Under a chiller's cold tank, something must catch condensate and overfill before they reach mains parts below.

Datum: shelf top, tank centre; x rearward, y left, mm.
- Four 12 mm tank posts stand in it at (±121, ±96), each screwed M4 from below.
- A 252 × 200 foam pad lies centred on its floor. A 12 mm slot through it leads from the drain to its front edge.
- The overflow pipe ends 4 above the shelf at (-33, 62). A drain spigot goes there, flange 22 × 1.5, stem 12.9, through a 34 hole in the shelf. Depth below the shelf top: 5 at most.
- Two 16.5 hoses at y = -34 and 11 run back to x = 151 and drip too.
- A lagged pipe, 24 across, rises at (145, -58).
- The tank's level pipe, lagged to 16 across, runs out over the front at y = 62, its axis 15 above the shelf.
- Limits: shelf sides y = ±106.7, front flange x = -162, rear panel x = 162.8.
- Must resist flame. 2,000 yearly.

A broad, shallow shape with one wall thickness suits vacuum forming, whose tool is cheap at 2,000 a year. Flame-retardant ABS, 2 mm thick, answers the mains parts nearby.

The pan lies under the tank's whole body, 8 mm high outside and 6 mm deep inside. The lagging round the tank's rim, 286 × 222, reaches past the pan's inside by 7 mm at each side and 12 mm at the rear. A drip from those edges would miss the pan, so the rim relies on its glued foam to stay dry. A tongue 74 mm wide runs back under both hoses. At its brim it clears the rear panel by 0.9 mm. The pan's rear edge all but touches the lagged pipe, whose foam gives. The front brim presses 1 mm into the level pipe's foam, which gives too.

Around the drain the floor drops 2 mm into a round sump. The spigot's 1.5 mm flange lies below the floor there and does not dam the water. The rest of the floor is level, so a thin film will stay.

Walls lean out 3 degrees and corners are rounded to release from the tool. Five holes are drilled afterwards: 13 mm for the spigot and 4.5 mm for the post screws. The spigot is cemented in. Under a bare post the film on the floor would have only 3.75 mm to creep to the screw hole, and would drip on the mains parts. So each screw hole gets a 2 mm bead of neutral-cure silicone round it before its post is set down. The screw is driven while the bead is wet: it draws the post down to the floor, and the silicone fills the 0.25 mm round the thread too. A post that is taken off needs a fresh bead.

The model, in CadQuery:

```python
"""Drip tray. x counts from the chiller's front face, 195 ahead of the tank's centre; y and z are the brief's."""

import cadquery as cq

SIDES = (-1, 1)
M4_CLEAR = 4.5  # sealed with silicone under each post
DEPTH = 360
REAR = DEPTH - 1
GLASS_Y = 62
TANK_X = 195
TRAY_X, TRAY_HALF, TRAY_H, TRAY_T, TONGUE_Y, SUMP_D = (46, 328), 106, 8, 2, (-45, 30), 30
POSTS = [(a * 121, b * 96) for a in SIDES for b in SIDES]
OVERFLOW = (162, GLASS_Y)
TRAY_HOLES = [(*OVERFLOW, 13)] + [(TANK_X + x, y, M4_CLEAR) for x, y in POSTS]


def tray_form(inset, height=TRAY_H):
    """The drip tray's outside (inset 0) or inside (inset TRAY_T): a pan under the tank, a tongue under the hoses, and a sump."""
    edge = inset + 0.5
    x0, x1, x2 = TRAY_X[0] + edge, TRAY_X[1] - edge, REAR - 2 - edge
    half = TRAY_HALF - edge
    y0, y1 = TONGUE_Y[0] + edge, TONGUE_Y[1] - edge
    outline = [(x0, -half), (x1, -half), (x1, y0), (x2, y0), (x2, y1), (x1, y1), (x1, half), (x0, half), (x0, -half)]
    roots = cq.selectors.BoxSelector((x1 - 1, TONGUE_Y[0], -1), (x1 + 1, TONGUE_Y[1], 1))
    plan = (
        cq.Sketch()
        .polygon(outline)
        .vertices("<X or >X or <Y or >Y")
        .fillet(8 - inset)
        .reset()
        .vertices(roots)
        .fillet(3 + inset)
        .reset()
    )
    sump = cq.Solid.makeCone(
        SUMP_D / 2 - 2 - inset / 2, SUMP_D / 2 - inset / 2, 2, cq.Vector(*OVERFLOW, inset - 2)
    )
    return (
        cq.Workplane("XY", origin=(0, 0, inset))
        .placeSketch(plan)
        .extrude(height - inset, taper=-3)
        .faces("<Z")
        .edges()
        .fillet(3 - inset)
        .union(cq.Workplane(obj=sump))
    )


tray = tray_form(0).cut(tray_form(TRAY_T))
for x, y, d in TRAY_HOLES:
    tray = tray.cut(cq.Workplane("XY", origin=(x, y, -TRAY_H)).circle(d / 2).extrude(2 * TRAY_H))

result = tray
```
